The brush roller is joined to its drive by a split clamp, so that it drops out when the clamp's two screws and the two at its idle end are undone. The roller's half exists; this is the loose half.

The drive ends in a ground journal, 20 mm across and 24 mm long. The roller's half is 48 mm across, and its split face lies on the journal's axis. Two M6 × 20 screws come through it at mid-length, 17 mm either side of the axis and square to the split. Their heads seat 9 mm from the split face.

A key in the roller's half takes the torque. The clamp must hold 15 N m of bending from the drive belt. The glass can come within 59 mm of the axis, and everything here turns at 300 rpm in water. 300 a year.

The clamp has to grip the journal before its halves meet, so this half's face stops 0.5 mm short of the axis. At 6 kN a screw, the grip holds 12,000 × 24/6 = 48 N m against the 15 N m asked.

It starts as a turned 6061-T6 ring, 48 mm outside with a 20 mm bore and 24 mm long, the full journal. That matches the other half, so the pair turns as one round body. The ring is then milled down to the split face and tapped.

The M6 threads run right through, about 16 mm. Past the 9 mm seat and the gap, 10.5 mm of each screw is in thread. Between screw and bore remain 4 mm of metal. The cap is tumbled and anodised, with the threads and the bore kept free of coating.

The part in FreeCAD (millimetres):

```python
"""Clamp cap."""

import FreeCAD as App
import Part
from FreeCAD import Vector

X, Z = Vector(1, 0, 0), Vector(0, 0, 1)
EDGE = 0.5  # lead-in on turned edges
BIG = (20, 42, 12)
CLAMP_D = 48
CLAMP_L = 24
CLAMP_GAP = 0.5
CLAMP_SCREWS = (-17, 17)


def ring(bore, outside, length, edge=0.3):
    r, R = bore / 2, outside / 2
    points = [
        Vector(r + edge, 0, 0),
        Vector(R - edge, 0, 0),
        Vector(R, 0, edge),
        Vector(R, 0, length - edge),
        Vector(R - edge, 0, length),
        Vector(r + edge, 0, length),
        Vector(r, 0, length - edge),
        Vector(r, 0, edge),
    ]
    section = Part.Face(Part.makePolygon(points + points[:1]))
    return section.revolve(Vector(0, 0, 0), Z, 360)


def make_clamp_cap():
    """The clamp's other half, at -x; two screws draw it onto the journal across the gap."""
    cap = ring(BIG[0], CLAMP_D, CLAMP_L, EDGE)
    cap = cap.cut(Part.makeBox(CLAMP_D, CLAMP_D + 2, CLAMP_L + 2, Vector(-CLAMP_GAP, -CLAMP_D / 2 - 1, -1)))
    for y in CLAMP_SCREWS:
        cap = cap.cut(Part.makeCylinder(6 / 2, CLAMP_D, Vector(-CLAMP_D, y, CLAMP_L / 2), X))
    return cap


result = make_clamp_cap()
Part.show(result)
```
